- Job: holds up a 10 mm horizontal base plate that stands out from the side of a loader's frame. The base carries the outer bearing of a steering link for the lift arm.
- Datum: the frame's vertical side plate (10 mm thick) and the underside of the base plate, which meet at a right angle.
- The base reaches 106 mm out from the side plate. The bearing's upright cheek stands on its outer 10 mm.
- Worst load on one support: 4.5 kN downward, 101 mm out from the side plate, with a load on the arms that would tip the machine.
- Nothing else is close below the base.
- Outdoors, with mud and brush; painted with the frame.
- 40 a year.

The load hangs 101 mm out, so the support should be deep at the frame and may be shallow at the tip. I cut it from 10 mm S355 plate by laser, which needs no tooling for 40 a year, and weld it to both plates.

It runs the full 106 mm, so it ends under the cheek. There it is about 18 mm deep. It grows to 51 mm at 30 mm from the frame, then drops in a narrow leg to 95 mm, which gives a long weld on the side plate. A 40 mm radius eases the inner corner.

The stress peaks about 50 mm out, where the moment is 4.5 kN x 51 mm = 230 N m. A section 10 x 38 mm takes that at 95 MPa, even without help from the base plate.

CAD program (build123d, mm):

```python
"""Bracket gusset, drawn lying flat: x points out from the side plate, y points up, and the underside of the base plate is at y = 0."""

import math
from functools import cache
from build123d import *

PLATE = 10
UP = (0, 0, 1)
TUB = 455
BRACKET_X = 561


def outline(points):
    """A face through the corners; a third number rounds its corner."""
    corners = []
    for before, here, after in zip([points[-1], *points], points, [*points[1:], points[0]]):
        p = Vector(here[:2])
        if len(here) > 2 and here[2]:
            a, b = (Vector(before[:2]) - p).normalized(), (Vector(after[:2]) - p).normalized()
            half = math.acos(a.dot(b)) / 2
            reach = here[2] / math.tan(half)
            corners.append((p + a * reach, p + (a + b).normalized() * (here[2] / math.sin(half) - here[2]), p + b * reach))
        else:
            corners.append((p,))
    edges = []
    for corner, following in zip(corners, [*corners[1:], corners[0]]):
        if len(corner) == 3:
            edges.append(Edge.make_three_point_arc(*corner))
        if (following[0] - corner[-1]).length > 1e-6:
            edges.append(Edge.make_line(corner[-1], following[0]))
    return Face(Wire(edges))


@cache
def make_bracket_gusset():
    reach = BRACKET_X - TUB
    with BuildPart() as plate:
        extrude(outline([(0, 0), (reach, 0), (reach, -18, 10), (30, -45, 40), (12, -95), (0, -95)]), amount=PLATE, dir=UP)
    return plate.part


result = make_bracket_gusset()
```
